The grease hole in the nose of a turning lathe centre needs a plug that keeps coolant out and that a turner can remove with a common hand tool. Counted back from the nose face, the hole is threaded M10 × 1 from 2 to 12.5 mm. A copper ring of 10 × 14 × 1 mm lies on a seat at 2 mm, inside a recess 30 mm across and 1.5 mm deep. A part that stands still begins at 14.5 mm and must not be touched. In front, the plug enters tube bores of 50 mm and up, and may stand 20 mm proud. It is tightened to 10 N m, turns at up to 2,000 rpm, and 3,000 are needed yearly.

Sealing comes from a flat face squeezing the copper ring, so face and thread are turned together from C45 bar before parting off. The dome is turned afterwards, the slot sawn and the piece blackened.

The thread reaches 12.5 mm below the face. With the ring in place it ends 13.5 mm behind the nose, 1 mm clear of the standing part, and engages 10 mm, one full diameter. A relief 1.5 mm long under the head lets the face come down fully on the ring.

The neck is 26 mm wide at the seat, which leaves 2 mm a side in the recess, and widens to a 30 mm dome. The head is 12.5 mm high, so it stands 11.5 mm proud. A slot 2 mm wide and 4.5 mm deep runs right across, so a saw cuts it in one pass with a straight floor, and a flat blade bears over its whole length.

The part in CadQuery (millimetres):

```python
"""Nose screw. The face that seals lies on z = 0, the dome above it."""

import math
import cadquery as cq

NOSE_THREAD = 10
NOSE_RELIEF_W = 1.5
NOSE_RELIEF_DEPTH = 0.8
DOME_D, DOME_H, SCREW_NECK_D, SCREW_NECK_H = 30, 6.5, 26, 6
DOME_R = (DOME_D**2 / 4 + DOME_H**2) / (2 * DOME_H)
SCREW_HEAD_H = SCREW_NECK_H + DOME_H
SLOT_W = 2
SLOT_DEPTH = 4.5
SCREW_L = 12.5

half_angle = math.asin(DOME_D / 2 / DOME_R) / 2
dome_mid = (DOME_R * math.sin(half_angle), SCREW_HEAD_H - DOME_R * (1 - math.cos(half_angle)))

head = (
    cq.Workplane("XZ")
    .lineTo(SCREW_NECK_D / 2, 0)
    .lineTo(DOME_D / 2, SCREW_NECK_H)
    .threePointArc(dome_mid, (0, SCREW_HEAD_H))
    .close()
    .revolve(360, (0, 0), (0, 1))
)
relief = cq.Workplane("XY").circle(NOSE_THREAD / 2 - NOSE_RELIEF_DEPTH).extrude(-NOSE_RELIEF_W)
thread = (
    cq.Workplane("XY", origin=(0, 0, -SCREW_L))
    .circle(NOSE_THREAD / 2)
    .extrude(SCREW_L - NOSE_RELIEF_W)
    .faces("<Z")
    .edges()
    .chamfer(NOSE_RELIEF_DEPTH)
)
slot = (
    cq.Workplane("XY", origin=(0, 0, SCREW_HEAD_H))
    .rect(DOME_D, SLOT_W)
    .extrude(-SLOT_DEPTH)
)

result = head.union(relief).union(thread).cut(slot)
```
